In a small circuit breaker, this piece passes the push of the handle to the carrier of the moving contact, with an estimated 32 N while the breaker is on, and it must turn freely at both ends through 4,000 operations. It joins two parallel 1.6 mm holes, 7.5 mm apart, whose upper faces are level; the handle's hole is 3.8 mm deep with a spring's leg working just below it, so nothing may come out there, and the carrier's is 3.5 mm deep and open below. It is dropped in from above as one of the last pieces, a fixed wall 3.1 mm over the holes keeps it from climbing out, and the yearly need is 1,000,000.

Two parallel holes, open from above, suit a U of bent wire: one piece, two pivots, no fasteners. I take 304 stainless wire of 1.5 mm, which has 0.1 mm of play in the holes, and bend it twice.

The legs stand 7.49 mm apart. They reach 4.9 mm down from the bridge's centre line, which puts their ends 3.1 mm deep: 0.4 mm short of the carrier's underside, and 0.7 mm short of the spring's side of the handle. The bends have a centre-line radius of 1.7 mm and begin 0.1 mm above the eyes. But nothing holds the link at that height: it can sink 0.4 to 0.5 mm before the insides of its bends sit on the rims of the eyes. That sets the length of the legs. Legs of 5.5 mm would fill the carrier's eye, but with the link sunk, one would stand 0.3 to 0.4 mm out of the handle's hole, in the way of the spring's leg. At 4.9 mm it ends almost 0.2 mm inside the handle's hole even then.

The bridge lies beside the line of force. With the link at its highest and the load halfway down the part of the leg that is in the eye, 32 N x 3.6 mm / 0.33 mm³ gives about 350 MPa, which calls for hard-drawn wire. The bridge's top is 2.55 mm above the eyes, so the link can rise only 0.55 mm, and it stays 2.5 mm deep in both.

The part in OpenSCAD (millimetres):

```openscad
// Link. The handle's leg stands on the z axis; z = 0 is the bridge's centre line, drawn 1.8 mm above the upper faces of the eyes.

$fn = 96;
eps = 0.001;

function polar(centre, radius, angle) = centre + radius * [cos(angle), sin(angle)];

AXLE = [-63.8, -8.6];
CRANK_R = 4.4;
CRANK_ANGLE = 92;  // switched off; when switched on, the crank stands 26 degrees past dead centre
CRANK = polar(AXLE, CRANK_R, CRANK_ANGLE);
LINK_EYE = [-56.5, -3.5];
LINK_D = 1.5;
LINK_BEND = 1.7;
LINK_LEG = 4.9;  // ends inside the handle's hole even when the bends sit on the eyes

span = norm(LINK_EYE - CRANK);

// One leg and its bend, with the leg on the z axis and the bend towards -x
module leg() {
    translate([0, 0, -LINK_LEG])
        cylinder(d = LINK_D, h = LINK_LEG - LINK_BEND + eps);
    translate([-LINK_BEND, 0, -LINK_BEND])
        rotate([90, 0, 0])
            rotate_extrude(angle = 90)
                translate([LINK_BEND, 0])
                    circle(d = LINK_D);
}

module link() {
    union() {
        mirror([1, 0, 0]) leg();
        translate([span, 0, 0]) leg();
        translate([LINK_BEND - eps, 0, 0])
            rotate([0, 90, 0])
                cylinder(d = LINK_D, h = span - 2 * LINK_BEND + 2 * eps);
    }
}

link();
```
